Small rollers nudge a solar cell against fixed pins to centre it. The cell is silicon, 0.2 mm thick, and its edge chips easily. Each roller presses with about 0.5 N and must turn freely as the cell slides along it. Four a machine, 160 a year.

A roller runs on the shoulder of a screw, 5 mm in diameter and 14 mm long, under a head 9 mm across. Measured from the shoulder's lower end, the cell lies at 11 mm. The roller stands in a 13 mm wide notch in the table and travels along it. Cells are lifted straight up past the screw's head, once the rollers have drawn back to 9 mm from the cell's edge. There is no lubrication, because grease would spoil the cells.

A brittle edge and a dry bearing both suggest acetal: it is softer than silicon and slides on steel without grease. At half a newton, a ball bearing would add cost and nothing else. The roller is turned from rod.

The outside is 10 mm. That leaves 1.5 mm on each side in the notch, and puts the roller's surface 0.5 mm outside the screw's head at the height where the cell touches. The chamfer takes that step away at the top, where the roller is 9 mm across like the head, so a cell that rose against a pressing roller could still catch under the head. What prevents this is the 9 mm gap when cells are lifted.

The bore is 5.1 mm, 0.1 mm over the shoulder, and the length is 13.8 mm, 0.2 mm under it. The screw can be tightened fully and the roller still turns. The cell touches at 11 mm, well inside the cylindrical part.

One end has a 0.5 mm chamfer, which faces up.

The part in CadQuery (millimetres):

```python
"""Roller."""

import cadquery as cq

ROLLER_D = 10
ROLLER_PIN_L = 14
SHOULDER_D = 5


roller = (
    cq.Workplane("XY")
    .circle(ROLLER_D / 2)
    .extrude(ROLLER_PIN_L - 0.2)
    .faces(">Z")
    .edges()
    .chamfer(0.5)
    .faces(">Z")
    .workplane(origin=(0, 0, 0))
    .hole(SHOULDER_D + 0.1)
)

result = roller
```
